Two doors close the electrical cabinet under a machine; this is the right one, with the latch. The datum is the lower right corner of the opening, at the cabinet's front plane. The opening is 449.7 mm high, and the doors meet 434.2 mm to the left.

The door turns on 6 mm shoulder screws, 12.5 mm left and 9.5 mm back, set in the tubes above and below over 2 mm washers; the shoulders are 3.8 mm long. It closes against a post whose face lies 20 mm back, and it must open past 90° without touching the leg at the datum. A bought latch needs a 20 × 80 mm hole centred 394.2 mm left and 224.9 mm up, and is 18 mm deep. An M4 stud for the door's earth wire is welded to the inside of its face, 39.2 mm left and 73.3 mm up. It is opened by hand, in a workshop. Make 60 a year.

I fold the door as a shallow pan from 1.52 mm steel sheet. The four 20 mm edges stiffen it and hide the latch's 18 mm body. The one at the meeting line lands on the post, so the face closes flush with the cabinet.

It is 428.7 × 445.7 mm. That leaves 2 mm above and below for the washers, 4 mm at the leg and 1.5 mm to the meeting line.

The pivot holes are 6.2 mm, in the top and bottom edges, 8.5 mm from the side and 9.5 mm behind the face. They are drilled in line after folding, because folding would shift holes cut beforehand. Washer and sheet take 3.5 mm of the 3.8 mm shoulder, so the screws' heads don't pinch the door. But with two 2 mm washers, door and washers together would fill the whole 449.7 mm of the opening, and coating on the door's edges and the tubes adds about 0.3 mm, so it would bind. I therefore ask the frame's designer for an upper washer 1 mm thick instead of 2, which leaves 0.7 mm for a door folded too tall or an opening welded too low. A shorter door wouldn't do instead: the heads stand 442.1 mm apart and the door measures 442.7 mm inside, which after coating leaves 0.4 mm before they pinch it. If the frame or the folding takes more than that, a 0.5 mm shim goes between the upper tube and the screw's shoulder and washer.

The front corner swings past the leg. A sharp one would reach 12.7 mm from the pivot and strike at 12.5. The fold's 3 mm outer radius brings that down to 11.5 mm, which clears by 1 mm. Coating on door and leg takes about 0.15 mm of that and play on the pivots 0.1 mm, which leaves 0.75 mm for errors in the folding and the frame. With 1 mm more door at the pivot side, the corner would reach 12.2 mm and have only 0.3 mm to spare before coating and play, so a small error would make it rub.

The latch hole is cut with the blank. The earth stud is welded on before coating and its flange kept bare, because paint and plastic washers insulate the door from the frame.

The model below is the folded sheet alone; the earth stud and the washers are bought parts.

The part in FreeCAD (millimetres):

```python
"""Right door. The origin is the middle of its face, 218.35 left of the brief's datum and 224.86 up; +x points right, to the pivots, +y down and +z into the cabinet.
The earth stud, a bought part, is welded to the inside of the face at x = 179.15, y = 151.54."""

import math
import FreeCAD as App
import Part
from FreeCAD import Vector

X, Y, Z = Vector(1, 0, 0), Vector(0, 1, 0), Vector(0, 0, 1)
SIDES = (-1, 1)
SHEET = 1.52
WIDTH = 970
TUBE = 50.8
LINTEL_H = 25.4
SKIM = 0.4  # ground off the top of the welded frame
PAD_Z = 90
PAD_T = 15.88
BED, BED_T = 650, 18.6
LEG_Z, FRAME_TOP = PAD_Z + PAD_T, BED - BED_T
OPENING_LOW, OPENING_HIGH = LEG_Z + TUBE, FRAME_TOP + SKIM - LINTEL_H
OPENING_H = OPENING_HIGH - OPENING_LOW
LONG = WIDTH - 2 * TUBE
DOOR_GAP = 2
DOOR_DEEP = 20
PIVOT_IN = 9.5  # behind the face
PIVOT_SIDE = 8.5  # from the door's side; its front corner clears the leg by 1
DOOR_W, DOOR_H = LONG / 2 - 5.5, OPENING_H - 2 * DOOR_GAP  # 4 left at the leg, 1.5 at the meeting line
DOOR_X = 1.5 + DOOR_W / 2
LATCH_X = 40
LATCH_W = 20
LATCH_H = 80


def flange(start, end, out, up, leg, t, angle=90):
    """A bend of inner radius t and a straight leg, on the sheet's edge from start to end (on its inner face)."""
    a = math.radians(angle)

    def arc(r, turn):
        return start + out * (r * math.sin(turn)) + up * (t - r * math.cos(turn))

    run = (out * math.cos(a) + up * math.sin(a)) * leg
    inner = Part.Arc(arc(t, 0), arc(t, a / 2), arc(t, a)).toShape()
    straight = Part.makePolygon([arc(t, a), arc(t, a) + run, arc(2 * t, a) + run, arc(2 * t, a)])
    outer = Part.Arc(arc(2 * t, a), arc(2 * t, a / 2), arc(2 * t, 0)).toShape()
    close = Part.LineSegment(arc(2 * t, 0), arc(t, 0)).toShape()
    section = Part.Face(Part.Wire([inner] + straight.Edges + [outer, close]))
    return section.extrude(end - start)


def pan(width, height, deep, t):
    """A sheet on z = 0 with its four edges folded up."""
    u, v = width / 2 - 2 * t, height / 2 - 2 * t
    sheet = Part.makeBox(2 * u, 2 * v, t, Vector(-u, -v, 0))
    flanges = []
    for s in SIDES:
        flanges.append(flange(Vector(s * u, -v, t), Vector(s * u, v, t), X * s, Z, deep - 2 * t, t))
        flanges.append(flange(Vector(-u, s * v, t), Vector(u, s * v, t), Y * s, Z, deep - 2 * t, t))
    return sheet.multiFuse(flanges).removeSplitter()


latch = True

part = pan(DOOR_W, DOOR_H, DOOR_DEEP, SHEET)
for s in SIDES:
    pivot = Vector(DOOR_W / 2 - PIVOT_SIDE, s * DOOR_H / 2, PIVOT_IN)
    part = part.cut(Part.makeCylinder(6.2 / 2, SHEET, pivot, Y * -s))
if latch:
    slot = Part.makeBox(LATCH_W, LATCH_H, SHEET, Vector(LATCH_X - DOOR_X - LATCH_W / 2, -LATCH_H / 2, 0))
    slot = slot.makeFillet(1, [e for e in slot.Edges if abs(e.Length - SHEET) < 1e-6])
    part = part.cut(slot)

result = part
Part.show(result)
```
